Design the sun gear that drives the second stage of a small planetary gearhead, 1,000 a year. It is fixed in a carrier disc 5 mm thick with a 4.5 mm bore, and drives three planets whose centres are 7.5 mm from the axis. The planets have 18 teeth, module 0.5, 20 degrees, with a profile shift of -0.3; the stage needs 12 teeth on the sun. From the carrier's front face, the planets lie between 0.5 and 6.8 mm, where the next carrier begins. A loose ring of 8.5 mm bore surrounds the sun. It turns at about 840 rpm in grease, and a jam puts 0.3 Nm through it.

Twelve teeth at 20 degrees would be undercut without a shift of about (17 - 12) / 17 = 0.29. I use +0.3, which also matches the planets' -0.3 and keeps the centre distance at 7.5 mm. The tips come to 7.3 mm and the roots to 5.05 mm.

In a jam each mesh carries 0.3 / 0.003 / 3 = 33 N. Over about 5.7 mm of face, with an assumed form factor of 0.25, that is 33 / (5.7 x 0.5 x 0.25) = 46 MPa, low for 42CrMo4. Nitriding after hobbing is for wear.

The teeth are 6.5 mm long and stop 0.3 mm short of the next carrier. The stub, 4.7 mm long, is knurled to 4.54 mm for the press fit. It is smaller than the tooth roots, so the hob runs out freely over it.

CAD program (build123d, mm):

```python
"""Second sun. Its knurled stub is pressed into the first carrier.

z = 0 is the stub's free end; the carrier's front face is at z = STUB_L, 4.7 mm.
"""

from math import acos, cos, degrees, pi, radians, sin, tan
from build123d import *

KNURLED = 0.04                                  # under a straight knurl, which is cut but drawn plain
EDGE = 0.3
PRESSURE, BACKLASH = radians(20), 0.04          # each tooth is thinned so much: twice this in a mesh
MODULE, SHIFT = 0.5, 0.3                        # + on suns, - on planets and ring
SUN_Z = 12
SUN_L = 6.5
STUB_D = 4.5
CARRIER_L = 5
FLOAT = 0.3                                     # end play of each set of planets
STUB_L = CARRIER_L - FLOAT
UP = (Align.CENTER, Align.CENTER, Align.MIN)


def rod(d, start, end, mode=Mode.ADD):
    """Adds a cylinder on the axis to the part in hand."""
    with Locations((0, 0, start)):
        Cylinder(d / 2, end - start, align=UP, mode=mode)


def rims(part, *places):
    """The round edges at each (diameter, z)."""
    return [e for e in part.edges().filter_by(GeomType.CIRCLE) for d, z in places
            if abs(2 * e.radius - d) < 1e-3 and abs(e.arc_center.Z - z) < 1e-3]


def polar(r, angle):
    return r * cos(radians(angle)), r * sin(radians(angle))


def tip_d(module, teeth, shift=0):
    return module * (teeth + 2 + 2 * shift)


def gear_outline(module, teeth, shift=0, root=None, tip=None, thinned=BACKLASH):
    """Involute spur teeth, one of them on +x; root and tip are radii."""
    pitch = module * teeth / 2
    base = pitch * cos(PRESSURE)
    tip = tip or tip_d(module, teeth, shift) / 2
    root = root or tip - 2.25 * module
    thick = module * (pi / 2 + 2 * shift * tan(PRESSURE)) - thinned
    low = max(base, root)

    def half(r):
        roll = acos(base / r)
        return degrees(thick / 2 / pitch + tan(PRESSURE) - PRESSURE - tan(roll) + roll)

    radii = [low + (tip - low) * (i / 4) ** 1.5 for i in range(5)]
    step, foot = 360 / teeth, half(low)
    with BuildSketch() as outline:
        with BuildLine():
            for a in (n * step for n in range(teeth)):
                for side in (-1, 1):
                    Spline([polar(r, a + side * half(r)) for r in radii])
                    if root < base:
                        Line(polar(root, a + side * foot), polar(base, a + side * foot))
                CenterArc((0, 0), tip, a - half(tip), 2 * half(tip))
                CenterArc((0, 0), root, a + foot, step - 2 * foot)
        make_face()
    return outline.sketch


with BuildPart() as p:
    rod(STUB_D + KNURLED, 0, STUB_L)
    chamfer(rims(p, (STUB_D + KNURLED, 0)), EDGE)
    with BuildSketch(Plane.XY.offset(STUB_L)):
        add(gear_outline(MODULE, SUN_Z, SHIFT))
    extrude(amount=SUN_L)

result = p.part
```
